This is the face half of a toy robot's helmet, 60,000 a year; with a back half it encloses a 12 mm square neck bar, with two screws through 6.2 mm holes in the bar, the upper 19 mm above the lower. Measured from the lower screw at the bar's front face, the seam with the back half lies 16 mm behind, 8 mm ear stems enter on the seam 10.5 mm up, and a collar that rises 25° toward the back has its middle 10 mm ahead and 22 mm down. A tinted visor 44 mm wide, 28 mm high and 1.25 mm thick lies flush in the face, and as the robot folds, the head dives into a chest opening of 60 mm radius at 23 mm half width, about an axis 31 mm behind and 19 mm below the same point.

The visor sets the wall. A flush visor needs a recess 1.4 mm deep, so the shell is 2.6 mm thick and keeps 1.2 mm behind it. Visor and shell can then be cemented over a wide area.

The face is about 50 mm wide with a domed crown, and its front stays inside the chest's opening as the head dives. The lower edge is cut at the collar's 25° with a gap of 0.1 mm; only its front 5 mm, under the chin, run nearly level, and there the gap opens to about 2.4 mm.

Two bosses run from the face through the neck bar and take the screws, so the head is held by the bar and no screw shows in front. Half holes at the seam receive the ear stems.

It is injection moulded ABS, drawn forward. Three slanted vents of 1.1 mm in each cheek lie across that draw, so a side core on each side forms them. The raised cheek and temple pads end in blunt faces, which fill and wear better than feather edges.

The model, in build123d:

```python
"""Helmet front, in its place on the robot: the face looks toward -y, z is up and x = 0 is the middle.

The lower screw's axis meets the neck bar's front face at (0, -14, 256).
"""

import math
from bisect import bisect
from functools import cache
from itertools import accumulate
from build123d import *

WALL = 2
DRAFT = 1  # degrees, on walls
PIN_DRAFT = 0.6
PILOT_D, PILOT_DRAFT, CLEAR_D, WELL_D = 2.08, 0.55, 2.8, 5.4  # for a 2.6 mm tapping screw: pilot and its draft in degrees, clearance hole, well for the head
BOSS_D = 5.2
WELL_BOSS_D = 8.2
NECK = [(-14, 230), (-2, 230), (-2, 281, 2), (-14, 281, 2)]
HEAD_SCREWS_Z = (256, 275)
COLLAR_AT = (-24, 234)
COLLAR_TILT = 25
HELMET_SEAM_Y, HELMET_WALL, VISOR_DEPTH, VISOR_GAP = 2, 2.6, 1.4, 0.2
HELMET = [(230, -9, 9, -27, 8, 2.2, 2), (237, -14, 14, -30, 12, 2.2, 2), (245, -20, 20, -31.5, 17, 2.3, 2), (254, -23.8, 23.8, -31.3, 21, 2.4, 2),
          (263, -25, 25, -30, 23, 2.4, 2), (289.5, -24.5, 24.5, -28.5, 23, 2.4, 2)]
HELMET_DOME = 22
VISOR = [(5, 248.4), (11.7, 249, 10), (18, 253, 12), (21.9, 263.5), (20, 271.5, 4), (13.8, 276.5), (8.2, 268)]
VISOR_RECESS = [*VISOR[:3], (23, 263.5), (20.8, 271.5, 4), *VISOR[5:]]  # runs out at the sides and leaves no lip there
VISOR_END = [(-20.4, 245), (-20.4, 255.5), (-18, 259.5), (-15.5, 263.5), (-16.3, 271), (-18, 273), (-18, 280)]  # blunts its edge, and the recess ends with it
CHEEK = [(13, 240.5), (14, 245), (19.2, 250), (22.8, 259), (23.4, 256), (21.6, 250), (17.8, 244)]
CHEEK_VENTS, VENT_SIZE, VENT_SLANT = [(21.8, -10, 253.8), (20.9, -11.2, 251.7), (19.8, -12.4, 249.6)], (6, 1.1), -37  # middle of each floor
TEMPLE = [(14.6, 277.2), (14.4, 283), (20, 277.5), (23.4, 270.6), (21.4, 270.2), (20.6, 272.6)]
PAD_END = [(-18.5, 241), (-22, 244.8), (-15.8, 249.8), (-15.6, 252.5), (-11.2, 258), (-12.6, 270), (-13.6, 272.8), (-16.6, 274.3), (-19, 277.4),
           (-11.5, 283)]  # blunts the front edges of cheek and temple
EAR_Z, EAR_D, EAR_X, EAR_STEM_D = 266.5, 17, 26, 8


def lean(depth, degrees=DRAFT):
    """How far a drafted wall leans over that depth."""
    return abs(depth) * math.tan(math.radians(degrees))


def polar(at, radius, degrees):
    return at[0] + radius * math.cos(math.radians(degrees)), at[1] + radius * math.sin(math.radians(degrees))


def spot(axis, at, h):
    """The point at height h along the axis; at is (y, z) for "x", (x, z) for "y" and (x, y) for "z"."""
    a, b = at[0], at[1]
    return Vector({"x": (h, a, b), "y": (a, h, b), "z": (a, b, h)}[axis])


def both(half):
    """A whole outline from its right half."""
    return [*half, *((-p[0], *p[1:]) for p in reversed(half) if p[0])]


def oblong(a0, a1, b0, b1, r=0):
    return [(a0, b0, r), (a1, b0, r), (a1, b1, r), (a0, b1, r)]


def strip(line, width):
    """The outline of a band along a line of points."""
    ways = [(Vector(*b) - Vector(*a)).normalized() for a, b in zip(line, line[1:])]
    mitres = [(u + v) / (1 + u.dot(v)) * width / 2 for u, v in zip([ways[0], *ways], [*ways, ways[-1]])]
    return [(p[0] - s * m.Y, p[1] + s * m.X) for s in (1, -1) for p, m in list(zip(line, mitres))[::s]]


def corners(outline, inset):
    """Each corner of an outline of (a, b[, radius]) that is moved in by inset: its arc's start, middle, end and centre."""
    points = [Vector(p[0], p[1]) for p in outline]
    hand = math.copysign(1, sum(a.cross(b).Z for a, b in zip(points, points[1:] + points[:1])))
    out = []
    for k, p in enumerate(points):
        u, v = (p - points[k - 1]).normalized(), (points[(k + 1) % len(points)] - p).normalized()
        mitre = Vector(-(u + v).Y, (u + v).X) / (1 + u.dot(v))
        p, turn = p + mitre * hand * inset, math.copysign(1, u.cross(v).Z)
        if len(outline[k]) < 3 or not outline[k][2]:
            out.append((p, p, p, None))
            continue
        r = max(outline[k][2] - inset * hand * turn, 0.2)
        reach, centre = r * abs(u.cross(v).Z) / (1 + u.dot(v)), p + mitre * turn * r
        out.append((p - u * reach, centre + (p - centre).normalized() * r, p + v * reach, centre))
    return out


def ring(axis, outline, h, inset=0.0):
    """The outline as a wire across the axis."""
    arcs, edges = corners(outline, inset), []
    for arc, onward in zip(arcs, arcs[1:] + arcs[:1]):
        start, middle, end, then = (spot(axis, tuple(p), h) for p in (*arc[:3], onward[0]))
        if arc[3] is not None:
            edges.append(Edge.make_three_point_arc(start, middle, end))
        edges.append(Edge.make_line(end, then))
    return Wire(edges)


def stack(axis, outline, *levels):
    """A solid along the axis through levels (h, inset) of one outline. A level (h, inset, h, inset) is reached by an arc through the second pair."""
    faces, way = [Face(ring(axis, outline, *levels[k][:2])) for k in (0, -1)], spot(axis, (0, 0), 1)
    for low, high in zip(levels, levels[1:]):
        steps = [low[:2], high[2:], high[:2]] if len(high) > 2 else [low[:2], high]
        rings = [(h, corners(outline, inset)) for h, inset in steps]
        for k in range(len(outline)):
            at = lambda corner, part: [spot(axis, tuple(r[corner % len(outline)][part]), h) for h, r in rings]
            start, middle, end, onward = at(k, 0), at(k, 1), at(k, 2), at(k + 1, 0)
            if len(steps) == 2:
                faces.append(Face(Wire.make_polygon([*end, *onward[::-1]])))
            else:
                faces.append(Face.extrude(Edge.make_three_point_arc(*end), onward[0] - end[0]))
            if rings[0][1][k][3] is None:
                continue
            centre = at(k, 3)
            if (centre[-1] - centre[0]).cross(way).length > 1e-6:
                faces.append(Face.make_surface_from_curves(*(Edge.make_three_point_arc(start[i], middle[i], end[i]) for i in (0, 1))))
                continue
            u, v = start[0] - centre[0], end[0] - centre[0]
            side = Edge.make_line(*start) if len(steps) == 2 else Edge.make_three_point_arc(*start)
            faces.append(Face.revolve(side, u.get_angle(v), Axis(centre[0], u.cross(v))))
    return Solid(Shell(faces))


def slab(axis, outline, root, tip, inset=0.0, draft=DRAFT, bevel=0.0, round=0.0):
    """A drafted extrusion that narrows from root to tip, with a bevelled or rounded edge there."""
    way, edge = math.copysign(1, tip - root), bevel or round
    top = inset + lean(abs(tip - root) - edge, draft)
    levels = [(root, inset), (tip - way * edge, top)]
    if edge:
        sag = edge * (1 - math.sqrt(0.5)) + 0.02 * edge
        levels.append((tip, top + edge, tip - way * sag, top + sag) if round else (tip, top + edge))
    return stack(axis, outline, *levels)


def prism(axis, outline, h0, h1, inset=0.0):
    return stack(axis, outline, (h0, inset), (h1, inset))


def turned(axis, at, profile):
    """A solid of revolution from a profile of (radius, h[, corner radius])."""
    frame = Plane(spot(axis, at, 0), x_dir=spot(axis, (1, 0), 0), z_dir=spot(axis, (0, 0), 1))
    return Solid.revolve(frame * Face(ring("y", profile, 0)), 360, Axis(frame.origin, frame.z_dir))


def post(axis, at, d, root, tip, draft=PIN_DRAFT):
    """A boss or core pin that is d across at its tip and grows toward its root."""
    return turned(axis, at, [(0, root), (d / 2 + lean(tip - root, draft), root), (d / 2, tip), (0, tip)])


def rod(axis, at, d, h0, h1):
    return post(axis, at, d, h0, h1, 0)


def pilot_hole(axis, at, mouth, end):
    """A tapered hole for a tapping screw."""
    return post(axis, at, PILOT_D - 2 * lean(end - mouth, PILOT_DRAFT), mouth, end, PILOT_DRAFT)


def section(x, y0, y1, z0, z1, n, mid, slope, side):
    """Half an outline across X at x: y0 to y1 wide at height mid, reaching z1 (side 1) or z0 (side -1). n: 2 an ellipse, 3 full."""
    y, half, high = (y0 + y1) / 2, (y1 - y0) / 2, (z1 if side > 0 else z0) - mid
    slant = min(slope * abs(high), 0.6 * half)
    turns = [k * math.pi / 200 for k in range(201)]
    rise = [abs(math.sin(t)) ** (2 / n) if 0 < k < 200 else 0 for k, t in enumerate(turns)]
    fine = [Vector(x, y + (half - slant * r) * math.copysign(abs(math.cos(t)) ** (2 / n), math.cos(t)), mid + high * r) for t, r in zip(turns, rise)]
    run = [0, *accumulate((b - a).length for a, b in zip(fine, fine[1:]))]
    spots = [(bisect(run, s := run[-1] * k / 12) - 1, s) for k in range(1, 12)]
    points = [fine[0], *(fine[i] + (fine[i + 1] - fine[i]) * ((s - run[i]) / (run[i + 1] - run[i])) for i, s in spots), fine[-1]]
    ways = [Vector(0, -slant, way * high).normalized() * (run[-1] / 12) for way in (1, -1)]
    return Wire([Edge.make_spline(points, ways, parameters=list(range(13)), scale=False), Edge.make_line((x, y0, mid), (x, y1, mid))])


def even(rows, count=18):
    """Rows at even steps, on curves that pass through the given ones and never overshoot them."""
    steps = [math.hypot(b[0] - a[0], max(abs(v - u) for u, v in zip(a[1:5], b[1:5]))) for a, b in zip(rows, rows[1:])]
    rates = [[(v - u) / h for u, v in zip(a, b)] for a, b, h in zip(rows, rows[1:], steps)]
    slopes = [rates[0], *([2 * p * q / (p + q) if p * q > 0 else 0 for p, q in zip(a, b)] for a, b in zip(rates, rates[1:])), rates[-1]]
    out = []
    for i in range(count):
        s, k = i * sum(steps) / (count - 1), 0
        while k < len(steps) - 1 and s > steps[k]:
            s, k = s - steps[k], k + 1
        t, h = s / steps[k], steps[k]
        out.append([(1 + 2 * t) * (1 - t) ** 2 * a + t * (1 - t) ** 2 * h * p + t * t * (3 - 2 * t) * b + t * t * (t - 1) * h * q
                    for a, b, p, q in zip(rows[k], rows[k + 1], slopes[k], slopes[k + 1])])
    return out


def sculpted(rows, side, dome, frame, inset=0.0, past=0.0):
    """Half a smooth body along the frame's X through rows (x, y0, y1, z0, z1, n, mid), domed over that depth at its last row; its flat face lies past beyond mid."""
    rate = lambda k, i: (rows[min(k + 1, len(rows) - 1)][i] - rows[max(k - 1, 0)][i]) / (rows[min(k + 1, len(rows) - 1)][0] - rows[max(k - 1, 0)][0])
    *shank, (x, y0, y1, z0, z1, n, mid) = [(r[0], *(r[i] + inset * math.hypot(1, rate(k, i)) * (1 if i % 2 else -1) for i in range(1, 5)), *r[5:])
                                           for k, r in enumerate(rows)]
    y = (y0 + y1) / 2
    cap = [(x - dome + (dome - inset) * math.sqrt(1 - f * f), y + (y0 - y) * f, y + (y1 - y) * f, mid + (z0 - mid) * f, mid + (z1 - mid) * f, n, mid)
           for f in (1, 0.99, 0.97, 0.93, 0.87, 0.8, 0.7, 0.6, 0.5, 0.4, 0.3, 0.2, 0.12)]
    rows = even([*shank, *cap])
    return Solid.make_loft([frame * section(*r[:6], r[6] - side * past, lean(1, 2), side) for r in rows])


CUT = Mode.SUBTRACT


@cache
def skull(s, inset=0.0):
    return sculpted(HELMET, s, HELMET_DOME, Plane((0, 0, 0), x_dir=(0, 0, 1), z_dir=(0, 1, 0)), inset, 0.5 * (inset > 0))


def from_front(outline, inset=0.0):
    """All that lies behind an outline in the front view, as far as the helmet's seam."""
    return slab("y", outline, HELMET_SEAM_Y - 1, -40, inset - lean(25))


def behind(line, gap=0.0):
    """All that lies behind a line in the side view."""
    return prism("x", [*((y + gap, z) for y, z in line), (10, line[-1][1]), (10, line[0][1])], -30, 30)


def under_helmet():
    y, z = COLLAR_AT
    rise = math.tan(math.radians(COLLAR_TILT))
    return prism("x", [(y - 20, z + 0.5), (y, z + 0.1), (y + 27, z + 0.1 + 27 * rise), (40, z + 1.5 + 27 * rise), (40, 200), (y - 20, 200)], -40, 40)


def ear_mounds(s, inset=0.0):
    cone = [(0, 15), (12.8 - inset, 15), (12.5 - inset, 22 - inset), (EAR_D / 2 + 1.2 - 0.5 * inset, EAR_X - 0.3 - inset), (0, EAR_X - inset)]
    half = prism("y", oblong(-40, 40, 220, 300), HELMET_SEAM_Y, HELMET_SEAM_Y + s * 40)
    return [turned("x", (HELMET_SEAM_Y, EAR_Z), [(r, k * x) for r, x in cone]) & half for k in (1, -1)]


def helmet_half(s):
    seam, at = HELMET_SEAM_Y, (HELMET_SEAM_Y, EAR_Z)
    with BuildPart() as helmet:
        add([skull(s), *ear_mounds(s)])
        if s < 0:
            add([from_front([(k * x, z) for x, z in pad], 0.45) & skull(s, -0.7) & behind(PAD_END) for pad in (CHEEK, TEMPLE) for k in (1, -1)])
            add(slab("y", both(VISOR_RECESS), -40, seam - 1, -lean(20)) - skull(s, VISOR_DEPTH) - behind(VISOR_END, VISOR_GAP), mode=CUT)
        neck = NECK[1][0]
        bosses = [post("y", (0, z), BOSS_D + 0.2, -40, neck) if s < 0 else post("y", (0, z), WELL_BOSS_D, 30, neck) for z in HEAD_SCREWS_Z]
        add([room.cut(*bosses) for room in (skull(s, HELMET_WALL), *ear_mounds(s, 2.2))], mode=CUT)
        if s > 0:
            add([post("y", (0, z), WELL_BOSS_D, seam + 0.01, neck) for z in HEAD_SCREWS_Z])
            add([hole for z in HEAD_SCREWS_Z for hole in (post("y", (0, z), WELL_D, 30, neck + WALL), rod("y", (0, z), CLEAR_D, neck, neck + WALL))], mode=CUT)
        else:
            add([post("y", (0, z), 9, neck, seam + 1, 0) for z in HEAD_SCREWS_Z], mode=CUT)
            add([pilot_hole("y", (0, z), neck, neck - 17) for z in HEAD_SCREWS_Z], mode=CUT)
        add([under_helmet(), *(rod("x", at, EAR_STEM_D + 0.1, k * 20, k * 30) for k in (1, -1))], mode=CUT)
    return helmet.part


def cheek_vents():
    long, wide = VENT_SIZE
    slot = lambda at: strip([polar(at, k * long / 2, VENT_SLANT) for k in (-1, 1)], wide)
    return {way: [prism("x", slot(at), s * x, s * 60) for x, *at in CHEEK_VENTS] for way, s in (("+X", 1), ("-X", -1))}


@cache
def make_helmet_front(cored=True):
    with BuildPart() as helmet:
        add(helmet_half(-1))
        if cored:
            add(sum(cheek_vents().values(), []), mode=CUT)
    return helmet.part


result = make_helmet_front()
```
